- Reinforces the lower half of a rover's backbone where the steering post passes through. One on each side; four a year.
- Datum: the backbone's side face, at mid-height on the post's axis; x along, z up.
- Backbone: slotted aluminium profile, 80 mm high and 40 mm wide. The post's upright 25 mm hole cuts its bottom wall and breaks into the side slots.
- Fixing points: M8 nuts in the lower slot, at x ±42, z −20.
- An upper cheek lies in the same plane. Its lower edge is at z 5, but a tongue from x −24.5 to 24.5 reaches down to z −4.
- A bearing housing lies below z −40.
- Load: the pair carries 5 kN of pull or push along x, past the hole.
- Steering pegs pass 26 mm out from the side face.
- Rain and mud.

What the hole takes away is the backbone's lower flange, so this plate replaces it from outside. It is 104 mm long and held 42 mm either side of the axis, where the profile is whole again.

Plate of 5 mm 6061-T6 is enough. The weakest section is under the notch, where 34 mm of height remains: 170 mm² a plate, 340 mm² for the pair. At 5 kN that is 15 MPa.

The lower edge is at z −39, 1 mm clear of the housing. The top edge is at z 4, with a notch 51 mm wide and 9 mm deep for the upper cheek's tongue. This leaves a 1 mm gap all along the joint, so neither plate keeps the other from seating.

The shape is flat, so a laser cuts it with its two 9 mm holes. The lower corners have a 5 mm radius.

The model, in CadQuery:

```python
"""Yaw cheek. The brief's z is y here; z = 0 lies on the backbone's side face, and the thickness runs outward from it."""

import cadquery as cq

CLEAR = {3: 3.4, 4: 4.5, 5: 5.5, 6: 6.6, 8: 9}
SPINE_CORE = 20
CHEEK, CHEEK_BOLT, CHEEK_STEP, CHEEK_SEAM = (104, 78, 5), 42, (50, 9), 1

up = -1

gap = up * CHEEK_SEAM / 2
tongue, step = CHEEK_STEP[0] / 2 - gap, CHEEK_STEP[1] / 2
half = [(tongue, gap - step), (tongue, gap + step), (CHEEK[0] / 2, gap + step), (CHEEK[0] / 2, up * CHEEK[1] / 2)]
cheek = (
    cq.Workplane("XY")
    .polyline([*half, *((-x, y) for x, y in half[::-1])])
    .close()
    .extrude(CHEEK[2])
    .edges("|Z")
    .edges("<Y")
    .fillet(5)
    .faces(">Z")
    .workplane(origin=(0, 0, 0))
    .pushPoints([(-CHEEK_BOLT, up * SPINE_CORE), (CHEEK_BOLT, up * SPINE_CORE)])
    .hole(CLEAR[8])
)

result = cheek
```
